Close the front of a benchtop plate sealer round its touchscreen and drawer: 800 a year, 197 mm wide, mains wiring behind, under 60 °C, wiped with ethanol. In mm from the middle, the bench and the side panels' front flanges, the flanges have M4 threads at ±88, 36 and 107 up; the drawer front, 26.6 to 116.4 up and bowed to R800, shuts on this part 11.5 ahead with 18 N; the side panels' outer faces lie at ±96.5; the cover is crowned to R880, 229.5 up, and starts 37.7 behind; a light pipe of 16.1 x 2.5 lies 81 right, 219.5 up. The display's 98 x 58 picture tilts 42.5° from level, centred 3.5 ahead and 195.2 up, its bracket screwed at ±62 (17.6 ahead, 160.4 up; 22.2 behind, 212.8 up); a 144 wide tray, with the drawer front's bracket on it, passes 36 to 105 up, and no 12 mm finger may pass its 142 wide baffle, top at 100, or its underside at 44.

The face has to follow a drawer front bowed in plan and a cover crowned across its width. Folded sheet can't take both curves, so this is a moulding, in flame-rated PC-ABS because mains wiring lies behind it.

The walls are 2.5 mm. The level walls round the drawer's recess are 2 mm, so that the face doesn't sink over them, and the hollow's corners are rounded to 1.25 mm.

The mouth is 156 mm wide and runs from 34 to 107 mm up. That leaves 7 mm beside and above the baffle and 10 mm under the tray, too little for a 12 mm finger.

Four sleeves reach from the recess's back wall to the side panels' flanges, so tightening the screws doesn't bend that wall. The four display bosses are bored for M3 inserts. Sleeves and bosses all run front to back, along the mould's pull, and need no slides. At the rear edge a rebate laps over the side panels and hides their edges.

CAD program (build123d, mm):

```python
"""Bezel. x is from the middle and z from the bench; the front faces -y, and the side panels' front flanges lie at y = -109.5."""

import functools
import math
from build123d import *

HALF = 98.5
FLOOR = 8
TOP = 229.5
FRONT = -135
WALL, DRAFT = 2.5, 1
COVE_R = WALL / 2
LEDGE = 0.8  # level walls behind the front, as a share of the wall, so that the face doesn't sink over them
BOW, CROWN = 800, 880  # radii of the front in plan and of the top
NOSE, SLOPE, SCOOP, LIP_Z, LIP_R = (-150.5, 171), 42.5, 32, 167, 6.5
CORNER_R, EDGE_R, NOSE_R, BROW_R = 6, 2.5, 2, 10
SEAM_Y, SEAM_R, COVER_Y, COVER_Z, LAP = -107, 35, -72, 211, 2.5
DOOR_Y, DOOR_Z, DOOR_GAP = -121, (26, 117), 0.6
MOUTH_W, MOUTH_Z = 156, (34, 107)
WINDOW_W, WINDOW_H, WINDOW_UP, RECESS, LAND = 98, 58, 44, 3.5, 2
LIGHT_X, LIGHT_Z, LIGHT_W, LIGHT_H, LIGHT_Y = 81, 219.5, 16, 2.4, -85
BOSS_D, INSERT_D, INSERT_L = 8, 4, 5
BEZEL_SCREWS = [(s * 88, z) for s in (-1, 1) for z in (36, 107)]  # behind the drawer front
SIDE_X = 96.5
SHEET = 1.5
DISPLAY = (105.5, 67.2, 10)
GASKET_SET = 2
EAR_X = 62
EAR_UP = (-28, 26)
CLEAR = {3: 3.4, 4: 4.5, 5: 5.5, 6: 6.6}
LOW = (Align.CENTER, Align.CENTER, Align.MIN)
LEAN = math.tan(math.radians(DRAFT))
SIN, COS = math.sin(math.radians(SLOPE)), math.cos(math.radians(SLOPE))
WINDOW = Plane((0, *NOSE), x_dir=(1, 0, 0), z_dir=(0, -SIN, COS)).location * Pos(0, WINDOW_UP, -RECESS)
DISPLAY_AT = WINDOW * Pos(0, 0, -LAND - GASKET_SET)
EAR_BENDS = [(DISPLAY_AT * Pos(0, up, -DISPLAY[2] - SHEET / 2)).position for up in EAR_UP]
EAR_SCREWS = [(s * EAR_X, p.Y - SHEET / 2, p.Z + rise) for s in (-1, 1) for p, rise in zip(EAR_BENDS, (-8, 8))]


def across(y):
    """The upright plane at y: a sketch on it is in x and z, and its normal points to the front."""
    return Plane.XZ.offset(-y)


def bowed(section, inset):
    """A side view of the front, swept along the bow and cut to the housing's width."""
    pivot = Axis((0, FRONT + BOW, 0), (0, 0, 1))
    with BuildPart() as body:
        with BuildSketch(Plane(Pos(pivot.position) * Rot(Z=-15) * Pos(-pivot.position) * Plane.YZ.location)):
            add(section)
            if inset:
                offset(amount=-inset, kind=Kind.INTERSECTION)
        revolve(axis=pivot, revolution_arc=30)
        with BuildSketch(Plane.XY.offset(-30)):
            with Locations((0, COVER_Y + 10)):
                Trapezoid(2 * (HALF - inset + 10 * LEAN), 120, 90 - DRAFT, rotation=180, align=(Align.CENTER, Align.MIN))
        extrude(amount=300, mode=Mode.INTERSECT)
    return body.part


def flank_edges(body):
    return [e for f in body.faces().filter_by(GeomType.PLANE) if abs(f.normal_at().X) > 0.9 for e in f.edges() if e.center().Y < COVER_Y + 9]


@functools.cache
def skin(inset=0):
    """The solid front of the housing, inset from its outer face: scooped below the nose, sloped and crowned above it."""
    reach = FRONT - NOSE[0]
    foot = LIP_Z - math.sqrt(SCOOP**2 - (SCOOP - reach) ** 2)
    with BuildSketch() as chin:
        with BuildLine():
            RadiusArc((FRONT, foot), (NOSE[0], LIP_Z), -SCOOP)
            Polyline((NOSE[0], LIP_Z), (NOSE[0], 250), (0, 250), (0, -20), (FRONT, -20), (FRONT, foot))
        make_face()
        fillet(vertices().sort_by_distance((NOSE[0], LIP_Z, 0))[0], LIP_R)
    with BuildSketch() as brow:
        low, high = ((NOSE[0] + k * COS, NOSE[1] + k * SIN) for k in (-20, 120))
        Polygon(low, (low[0], -30), (0, -30), (0, high[1]), high, align=None)
    with BuildPart() as lower:
        add(bowed(chin.sketch, inset))
        fillet([e for e in flank_edges(lower) if FLOOR < e.center().Z < TOP], CORNER_R - inset)
    with BuildPart() as body:
        add(bowed(brow.sketch, inset))
        with Locations(Location((0, COVER_Y, TOP), (90 + DRAFT, 0, 0)) * Pos(0, -CROWN)):
            Cylinder(CROWN - inset, 300, mode=Mode.INTERSECT)
        fillet(body.edges().sort_by_distance((0, NOSE[0] + (TOP - NOSE[1]) * COS / SIN, TOP))[0], BROW_R - inset)
        if inset < EDGE_R:
            fillet([e for e in flank_edges(body) if e.center().Z > NOSE[1]], EDGE_R - inset)
        add(lower.part, mode=Mode.INTERSECT)
        split(bisect_by=Plane((0, SEAM_Y, FLOOR + LEDGE * inset), z_dir=(0, LEAN, 1)))
        if not inset:
            fillet(body.edges().sort_by_distance((0, *NOSE))[0], NOSE_R)
    return body.part


def bosses(places, inside):
    """Screw bosses that run from (x, y, z) forward to the wall, bored for M3 inserts."""
    with BuildPart() as posts:
        for x, y, z in places:
            with Locations(across(y) * Pos(x, z)):
                Cone(BOSS_D / 2 - 0.3, BOSS_D / 2 + 0.2, 50, align=LOW)
                Cylinder(INSERT_D / 2, INSERT_L, align=LOW, mode=Mode.SUBTRACT)
                with Locations((0, 0, INSERT_L)):
                    Cone(INSERT_D / 2, INSERT_D / 2 - 0.5, 45, align=LOW, mode=Mode.SUBTRACT)
        add(inside, mode=Mode.INTERSECT)
    return posts.part


def behind_seam(lap=0, top=300):
    """All that lies behind the bezel's rear edge, or so much further forward."""
    knee = COVER_Z - (COVER_Y - SEAM_Y) * SIN / COS
    with BuildSketch() as side_view:
        Polygon((SEAM_Y - lap, -40), (200, -40), (200, 300), (COVER_Y - lap, 300), (COVER_Y - lap, COVER_Z), (SEAM_Y - lap, knee), align=None)
        fillet(vertices().sort_by_distance((SEAM_Y, knee, 0))[0], SEAM_R)
        split(bisect_by=Plane((0, top, 0), z_dir=(0, -1, 0)))
    return side_view.sketch


def door_bay(grow=0, draft=0.6, radius=0):
    """The notch that the drawer front shuts into, opening toward the front."""
    y, low, high, flare = DOOR_Y + grow, DOOR_Z[0] - grow, DOOR_Z[1] + grow, 50 * LEAN * draft
    with BuildPart() as bay:
        with BuildSketch(Plane.YZ):
            Polygon((y, low), (y, high), (y - 50, high + flare), (y - 50, low - flare), align=None)
            if radius:
                fillet(vertices().group_by(Axis.X)[-1], radius)
        extrude(amount=120, both=True)
    return bay.part


def screen_recess(grow=0):
    """The funnel round the screen: flat slopes above and below, cheeks that roll in at the sides."""
    w, h, sunk = WINDOW_W / 2 + grow, WINDOW_H / 2 + grow, grow * LAND / WALL
    with BuildPart() as funnel:
        with BuildSketch(Plane.YZ):
            Polygon((-h, -sunk), (h, -sunk), (h + 8, 8 - sunk), (-h - 16, 8 - sunk), align=None)
        extrude(amount=80, both=True)
        with BuildSketch(Plane.XZ):
            with BuildLine():
                ThreePointArc((w, -sunk), (w + 5, 1.4 - sunk), (w + 13, 2.2 - sunk))
                Polyline((w + 13, 2.2 - sunk), (w + 13, 12), (0, 12), (0, -sunk), (w, -sunk))
            make_face()
            mirror(about=Plane.YZ)
        extrude(amount=60, both=True, mode=Mode.INTERSECT)
    return WINDOW * funnel.part


@functools.cache
def bezel_form(inset=0):
    with BuildPart() as form:
        add(skin(inset))
        add([Pos(0, (1 - LEDGE) * inset, 0) * door_bay(LEDGE * inset, radius=DOOR_GAP + inset), screen_recess(inset)], mode=Mode.SUBTRACT)
    return form.part


def coved(form):
    """The hollow of a shell that is open at the back, rounded wherever its walls meet in a corner."""
    with BuildPart() as hollow:
        add(form)
        back, normals = hollow.faces().sort_by(Axis.Y)[-1], {}
        for face in hollow.faces() - [back]:
            for edge in face.edges():
                normals.setdefault(edge, []).append(face.normal_at(edge @ 0.5))
        fillet([edge for edge, n in normals.items() if n[0].get_angle(n[-1]) > 50], COVE_R)
    return hollow.part


with BuildPart() as bezel:
    add(bezel_form())
    add(coved(bezel_form(WALL)), mode=Mode.SUBTRACT)
    with BuildSketch(Plane.YZ):
        add(behind_seam())
    extrude(amount=120, both=True, mode=Mode.SUBTRACT)
    with BuildSketch(Plane.YZ):  # rebate that laps over the side panels
        add(behind_seam(LAP, COVER_Z))
    extrude(amount=SIDE_X + 0.15, both=True, mode=Mode.SUBTRACT)
    with Locations(WINDOW):
        Box(WINDOW_W, WINDOW_H, 2 * LAND + 1, mode=Mode.SUBTRACT)
    with BuildSketch(across(DOOR_Y + 5)):  # mouth for the tray
        with Locations((0, sum(MOUTH_Z) / 2)):
            RectangleRounded(MOUTH_W, MOUTH_Z[1] - MOUTH_Z[0], 3)
    extrude(amount=8, mode=Mode.SUBTRACT)
    with BuildSketch(across(LIGHT_Y)):
        with Locations((LIGHT_X, LIGHT_Z)):
            RectangleRounded(LIGHT_W + 0.2, LIGHT_H + 0.2, 0.7)
    extrude(amount=20, mode=Mode.SUBTRACT)
    add(bosses(EAR_SCREWS, skin(WALL - 0.3)))
    with Locations([across(SEAM_Y - LAP) * Pos(p) for p in BEZEL_SCREWS]):  # sleeves that stand on the side panels' flanges
        Cone(BOSS_D / 2 - 0.1, BOSS_D / 2, SEAM_Y - LAP - DOOR_Y - 1, align=LOW)
        Cone(CLEAR[4] / 2 + 0.1, CLEAR[4] / 2, SEAM_Y - LAP - DOOR_Y, align=LOW, mode=Mode.SUBTRACT)

result = bezel.part
```
